This rail keeps cargo on a robot's deck, takes its straps, and carries one side of a folding mast. 40 a year. Datum: middle of the deck's right edge; x to the rear, height above the deck; mm.

- The deck ends at x ±632. Its corners are cut 82 x 82, and cargo must not slip off there either.
- M8 threads: 31 in from the side edge at x 0, ±200, ±452; and at x ±601, 118 and 220 in.
- Mast pivot: x -490, height 122, on a bronze bush 11.8 across. A friction ring presses on the rail's inner face with 2.4 kN.
- Two M8 lock screws, 36 either side of the pivot, hold the mast upright or a quarter turn down.

The mast weighs 10.5 kg, with its middle 475 above the pivot; a 3 g jolt puts 73 N m on this side. Straps pull up with 600 N. People load over the middle of the side. Outdoors, hosed.

Side, both corners and short end walls are one sheet, so the corners brace the rail and nothing is joined. It is 5052-H32, 4 mm, laser cut and bent; the pivot's 12 mm hole is reamed.

The height follows the work. It is 176 at the front, which leaves 13.5 mm of metal over the upper lock hole. It drops to 122 along the straps and to 57 in the middle, for loading.

Four 9 mm holes round the pivot serve both mast positions. The jolt puts 73 / 0.072 = 1.0 kN on each lock screw, or 1014 / (8 x 4) = 32 MPa on the hole's edge.

Two slots of 160 x 60 take the straps. The bridge above is 29 mm high: 600 N upward bends it with 12 N m, about 21 MPa.

Feet turn inward under the wall to the nine deck screws. Between them the wall stands 17 mm clear, so water runs off.

CAD program (CadQuery, mm):

```python
"""Right rail. The side rail and both its corner guards in one sheet; x along the deck, y up from it, z inward."""

import math
import cadquery as cq

CLEAR = {3: 3.4, 4: 4.5, 5: 5.5, 6: 6.6, 8: 9, 10: 11}
ENDS = (-1, 1)
DECK_X = 632
DECK_Y = 593
DECK_TOP = 582
CORNER = 82
RAIL_T, RAIL_R, RAIL_GAP = 4, 8, 17
RAIL_HIGH, RAIL_MID, RAIL_LOW = 176, 122, 57
RAIL_STEPS = (-436, -382, -226, -160)
SLOT_X, SLOT_Z, SLOT_L, SLOT_H = 326, 63, 160, 60
RAIL_TABS, TAB_L, TAB_HOLE, NOTCH = [(-500, -400), (-248, 248), (400, 500)], 30, 19, 7
RAIL_NOTCHES, RAIL_SCREWS = (-452, 0, 452), (-452, -200, 0, 200, 452)
GUARD_END, GUARD_CLIP, GUARD_TAB, GUARD_SCREWS = 333, 38, (345, 497), (373, 475)
LASH_HOLE = (58, 148, 9)  # along the front corner, above the deck, across
MAST_X, PIVOT_Z, LOCK_R = -490, 704, 36
BUSH_D = 12


def setback(angle):
    """From the outer corner of a bend back to where its radius starts."""
    return (RAIL_R + RAIL_T) * math.tan(math.radians(angle) / 2)


def bend(body, panel, at, heading, spans, angle):
    """Adds a bend to the sheet that stands on panel, along the line through at, and gives the body and the plane of the flange that follows on its left. The bend folds up."""
    root = cq.Plane(panel.toWorldCoords(at), panel.xDir, panel.zDir).rotated((0, 0, heading))
    outer = RAIL_T + RAIL_R
    section = cq.Workplane(cq.Plane(root.origin, root.xDir, root.yDir * -1))
    for a, b in spans:
        section = section.moveTo((a + b) / 2, RAIL_T / 2).rect(b - a, RAIL_T)
    body = body.union(section.revolve(angle, (0, outer), (1, outer)))
    turn = math.radians(angle)
    origin = root.toWorldCoords((0, outer * math.sin(turn), outer * (1 - math.cos(turn))))
    flange = root.rotated((angle, 0, 0))
    return body, cq.Plane(origin, flange.xDir, flange.zDir)


def plate(plane, corners):
    """A flat piece of the sheet on plane; a third number rounds that corner."""
    sketch = cq.Sketch().polygon([c[:2] for c in [*corners, corners[0]]])
    for c in corners:
        if len(c) > 2:
            sketch = sketch.reset().vertices(cq.NearestToPointSelector((c[0], c[1], 0))).fillet(c[2])
    return cq.Workplane(plane).placeSketch(sketch.reset()).extrude(RAIL_T)


SIDE_HALF, END_HALF = DECK_X - CORNER, DECK_Y - CORNER
RAIL_BACK = setback(90)


def rail_foot(body, panel, spans, notches, screws):
    """Tabs under a rail's wall, bent in to lie on the deck, with a notch through the bend at each of notches."""
    for a, b in spans:
        cuts = [a, *(n + way * NOTCH / 2 for n in sorted(notches) if a < n < b for way in (-1, 1)), b]
        necks = list(zip(cuts[::2], cuts[1::2]))
        for u, v in necks:
            body = body.union(plate(panel, [(u, RAIL_BACK), (v, RAIL_BACK), (v, RAIL_GAP), (u, RAIL_GAP)]))
        body, foot = bend(body, panel, (0, RAIL_BACK), 180, [(-v, -u) for u, v in necks], 90)
        flat = (
            plate(foot, [(-b, 0), (-a, 0), (-a, TAB_L, 6), (-b, TAB_L, 6)])
            .pushPoints([(-x, TAB_HOLE) for x in screws if a < x < b])
            .circle(CLEAR[8] / 2)
            .cutThruAll()
        )
        body = body.union(flat)
    return body


back = setback(45)
half, corner, guard = SIDE_HALF - back, CORNER * math.sqrt(2) - 2 * back, END_HALF - GUARD_END - back
a, b, c, d = RAIL_STEPS
pivot = PIVOT_Z - DECK_TOP

rail = (
    plate(cq.Plane.XY(), [
        (-half, RAIL_GAP), (half, RAIL_GAP), (half, RAIL_MID), (-c, RAIL_MID, 6), (-d, RAIL_LOW, 6),
        (d, RAIL_LOW, 6), (c, RAIL_MID, 6), (b, RAIL_MID, 6), (a, RAIL_HIGH, 6), (-half, RAIL_HIGH),
    ])
    .pushPoints([(e * SLOT_X, SLOT_Z) for e in ENDS])
    .slot2D(SLOT_L, SLOT_H)
    .cutThruAll()
    .pushPoints([(MAST_X, pivot)])
    .circle(BUSH_D / 2)
    .cutThruAll()
    .pushPoints([(MAST_X + u, pivot + v) for u, v in ((LOCK_R, 0), (0, LOCK_R), (-LOCK_R, 0), (0, -LOCK_R))])
    .circle(CLEAR[8] / 2)
    .cutThruAll()
)
rail = rail_foot(rail, cq.Plane.XY(), RAIL_TABS, RAIL_NOTCHES, RAIL_SCREWS)

for end, high in ((-1, RAIL_HIGH), (1, RAIL_MID)):
    low, top = sorted((-end * RAIL_GAP, -end * high))
    rail, panel = bend(rail, cq.Plane.XY(), (end * half, 0), -90 * end, [(low, top)], 45)
    flat = plate(panel, [(low, 0), (top, 0), (top, corner), (low, corner)])
    if end < 0:
        flat = flat.pushPoints([(LASH_HOLE[1], LASH_HOLE[0])]).circle(LASH_HOLE[2] / 2).cutThruAll()
    rail = rail.union(flat)

    rail, panel = bend(rail, panel, (0, corner), 0, [(low, top)], 45)
    wall = cq.Plane(panel.origin, panel.yDir * end, panel.zDir)
    rail = rail.union(plate(wall, [
        (0, RAIL_GAP), (end * guard, RAIL_GAP), (end * guard, high - GUARD_CLIP, 6),
        (end * (guard - GUARD_CLIP), high, 6), (0, high),
    ]))
    tab = sorted(end * (END_HALF - back - y) for y in GUARD_TAB)
    screws = [end * (END_HALF - back - y) for y in GUARD_SCREWS]
    rail = rail_foot(rail, wall, [tab], screws, screws)

result = rail
```
